- Job: carries one line from an RJ45 plug to a circuit board, and changes places sideways with its partner on the way to cancel crosstalk.
- Datum: jack face (depth) and plug cavity floor (height).
- Plug: its blade bends the contact down by 0.3 to 0.7 mm; about 1 N wanted, 750 matings, 1.5 A.
- Housing: a groove 0.6 mm wide guides the free end. A bar holds it down 2.2 mm above the floor at 9.65 mm depth.
- Room: from 1.3 mm depth, and down to 3.2 mm below the floor.
- Partner: crosses inside this one; its foremost point lies 2.4 mm deep.
- Board: 1.6 mm thick, front at 14.4 mm. The hole is 0.8 mm, 1.15 mm below the floor and 1.02 mm to the side of the groove.
- A holder is moulded round the contact from 12.15 mm depth. Behind 11.4 mm the contact must run straight.
- Shop limit: inside bends at least twice the strip thickness.
- 1.5 million a year.

To give a soft spring in so short a room, the strip doubles back: a leg runs forward under the floor, a loop turns it, and a beam rises rearward to the bar, at 25 degrees when free and at 22 when held down. It is phosphor bronze, 0.4 mm thick, in spring temper with a yield of at least 720 MPa, and has gold where the plug wipes. The loop's inside radius is 0.8 mm, the tightest allowed.

The spring gives about 0.5 mm per newton at the blade, so if the beam only touched the bar, a plug that bends it by 0.3 mm would meet only 0.6 N. The free beam therefore stands 3 degrees steeper than the bar lets it lie. At the blade, about 4.5 mm behind the loop's centre, that adds 0.24 mm of bend, and the same plug meets 0.54 / 0.5, or about 1.1 N.

The sideways step of 1.02 mm is made in the loop, whose inner face at the front lies 1.8 mm deep. That leaves 0.6 mm to the partner there.

The strip is 0.65 mm wide and narrows to 0.45 mm on the beam, so it has 0.075 mm a side in the groove. A 60-degree crank lifts the leg 1.8 mm to its hole and ends before the holder begins. The tail, 0.45 x 0.4 mm, is 0.60 mm across its corners and drops easily into 0.8 mm.

The model, in CadQuery:

```python
"""Long cranked contact.

Height runs along +x, with the plug cavity's floor at x = -2.5; depth runs from the jack's face along -y; the groove's middle is at z = 0.
"""

from math import cos, radians, sin, tan
import cadquery as cq

BODY_X = 9.1
SEAM = 16.0
PITCH, NOSE_X = 1.02, 1.2
STRIP_T, STRIP_W, BEAM_W, TAPER_X, TAPER_L, TAIL_OUT = 0.4, 0.65, 0.45, -2.8, 0.3, 0.8
LOOP_R, LOOP_X, LOOP_D, BEAM_ANGLE, BEAM_END = 1.0, -4.45, 2.6, 25, 10.3  # the beam is drawn free; the bar holds it down at 22 degrees
CROSS_X, CROSS_RUN, CROSS_MITRE, CROSS_R, CRANK_D, ROW = -4.95, 0.9, 0.12, 0.8, 11.4, 0.9
TUNNEL_X = -5.85
BEAM_SLOPE, LEG_X = tan(radians(BEAM_ANGLE)), LOOP_X - LOOP_R
SETBACK, ACROSS, ROWS, CRANK = 0, -PITCH, 2, 60
STAND_OFF = 0.4
BOARD_T = 1.6
BOARD_D = SEAM - BOARD_T
BASE_END = 24.7


def polar(centre, radius, degrees):
    """The point at an angle on a circle."""
    return centre[0] + radius * cos(radians(degrees)), centre[1] + radius * sin(radians(degrees))


def loop_centre(setback):
    """A loop that is set back moves up along the beam, so that all beams lie in one plane."""
    return LOOP_X + setback * BEAM_SLOPE, LOOP_D + setback


def contact_edge(across, side):
    """One edge of leg, loop and beam, as (x, z) seen from the face."""
    start = CROSS_X + side * CROSS_MITRE * across / PITCH
    wide, narrow = side * STRIP_W / 2, side * BEAM_W / 2
    crossing = [(start, across + wide), (start + CROSS_RUN, wide)]
    return [(TUNNEL_X, across + wide), *crossing, (TAPER_X, wide), (TAPER_X + TAPER_L, narrow), (NOSE_X, narrow)]


(x, depth), row, angle = loop_centre(SETBACK), LEG_X + ROWS * ROW, radians(CRANK)
leg, bend = x - LOOP_R, LOOP_R * tan(angle / 2) - CRANK_D
inner, outer = LOOP_R - STRIP_T / 2, LOOP_R + STRIP_T / 2

# Loop and beam, as a strip seen from the side
loop = (x, -depth)
beam_start = polar(loop, LOOP_R, BEAM_ANGLE)
beam_end = (beam_start[0] + (BEAM_END + beam_start[1]) * BEAM_SLOPE, -BEAM_END)
loop_top = (180 + BEAM_ANGLE) / 2
contact = (
    cq.Workplane("XY")
    .moveTo(*polar(loop, outer, 180))
    .threePointArc(polar(loop, outer, loop_top), polar(loop, outer, BEAM_ANGLE))
    .lineTo(*polar(beam_end, STRIP_T / 2, BEAM_ANGLE))
    .lineTo(*polar(beam_end, -STRIP_T / 2, BEAM_ANGLE))
    .lineTo(*polar(loop, inner, BEAM_ANGLE))
    .threePointArc(polar(loop, inner, loop_top), polar(loop, inner, 180))
    .close()
    .extrude(2 * PITCH, both=True)
)

# Its width, with the crossing from the leg to the beam
corners = [*contact_edge(ACROSS, -1), *reversed(contact_edge(ACROSS, 1))]
crossing_corners = cq.selectors.BoxSelector(
    (CROSS_X - 2 * CROSS_MITRE, -2 * PITCH, -1),
    (CROSS_X + CROSS_RUN + 2 * CROSS_MITRE, 2 * PITCH, 1),
)
face_view = cq.Sketch().polygon([*corners, corners[0]]).vertices(crossing_corners).fillet(CROSS_R).reset()
contact = contact.intersect(cq.Workplane("XZ").placeSketch(face_view).extrude(SEAM))

# Cranked leg and tail
upper = (leg + LOOP_R, bend + (row - leg) / tan(angle) + LOOP_R * tan(angle / 2))
lower = (row - LOOP_R, -CRANK_D)
tail_end = -SEAM - TAIL_OUT
tail = (
    cq.Workplane("XY", origin=(0, 0, ACROSS))
    .moveTo(leg - STRIP_T / 2, -depth)
    .lineTo(*polar(upper, outer, 180))
    .threePointArc(polar(upper, outer, 180 + CRANK / 2), polar(upper, outer, 180 + CRANK))
    .lineTo(*polar(lower, inner, CRANK))
    .threePointArc(polar(lower, inner, CRANK / 2), polar(lower, inner, 0))
    .lineTo(row - STRIP_T / 2, tail_end)
    .lineTo(row + STRIP_T / 2, tail_end)
    .lineTo(*polar(lower, outer, 0))
    .threePointArc(polar(lower, outer, CRANK / 2), polar(lower, outer, CRANK))
    .lineTo(*polar(upper, inner, 180 + CRANK))
    .threePointArc(polar(upper, inner, 180 + CRANK / 2), polar(upper, inner, 180))
    .lineTo(leg + STRIP_T / 2, -depth)
    .close()
    .extrude(STRIP_W / 2, both=True)
)
contact = contact.union(tail)

# Narrow the tail where it enters the board
for s in (-1, 1):
    shoulder = (
        cq.Workplane("ZY", origin=(0, 0, ACROSS))
        .polyline([
            (s * STRIP_W / 2, STAND_OFF - BOARD_D),
            (s * BEAM_W / 2, -BOARD_D),
            (s * BEAM_W / 2, -BASE_END),
            (s * STRIP_W / 2, -BASE_END),
        ])
        .close()
        .extrude(BODY_X)
    )
    contact = contact.cut(shoulder)

result = contact
```
